A carbide block feeds spark current into a running wire, and this part holds the block's brass stud on an earthed cast-iron arm. Two such blocks feed the wire and a third senses a break, which makes 600 posts a year. With the wire's plane as datum, the arm's face is 8 behind it. A 12 bore starts at 10 behind, at the bottom of an 18 spot face, and runs through to 35. The stud has a knurled shank, 6.1 across and 17 long, ending in an 11 collar that must rest 7 behind the plane; the 12 x 12 block begins at 4. Cable lug and block are clamped on the stud itself, so no current has to pass through the post. The wire presses on the block with less than 1 N. The stud is at about 90 V to the arm, and emulsion splashes over both.

Insulation is this post's whole task, since the stud does the clamping and carries the current. Acetal insulates, takes up little water and gives enough for press fits, so the post needs no screw or glue.

The shank is 12.1 across, knurled and 20 long, pressed into the 12 bore. About half of the 0.1 interference should remain after the plastic has crept, which is plenty against a load under 1 N. A 16 collar, 3 thick, stops on the floor of the spot face and so sets the stud's collar at 7 behind the wire. The block then stands 4 clear of the arm.

The hole for the stud is 6 across and 18 deep, 1 deeper than the shank, so the stud seats on its collar. It is blind: 3 of acetal surround the stud and 5 close its end, so emulsion in the arm's open bore can't reach it. Every surface is round on one axis, so the post is turned from rod.

The part in CadQuery (millimetres):

```python
"""Contact post."""

import cadquery as cq

PLASTIC_PRESS = 0.1  # knurled acetal in iron; half of it is left after creep
BOSS_Y = -10
CONTACT_STUD_D = 6
CONTACT_STUD_Y = (-24, 21)
CONTACT_COLLAR_Y = -7


def make_contact_post():
    lead = 0.5
    shank = (
        cq.Workplane("XZ", origin=(0, BOSS_Y, 0))
        .circle((12 + PLASTIC_PRESS) / 2)
        .extrude(BOSS_Y + 30)
        .faces("<Y").edges().chamfer(lead)
    )
    collar = (
        cq.Workplane("XZ", origin=(0, CONTACT_COLLAR_Y, 0))
        .circle(16 / 2)
        .extrude(CONTACT_COLLAR_Y - BOSS_Y)
        .faces(">Y").edges().chamfer(lead)
    )
    bore = (
        cq.Workplane("XZ", origin=(0, CONTACT_COLLAR_Y, 0))
        .circle(CONTACT_STUD_D / 2)
        .extrude(CONTACT_COLLAR_Y - (CONTACT_STUD_Y[0] - 1))
    )
    return shank.union(collar).cut(bore)


result = make_contact_post()
```
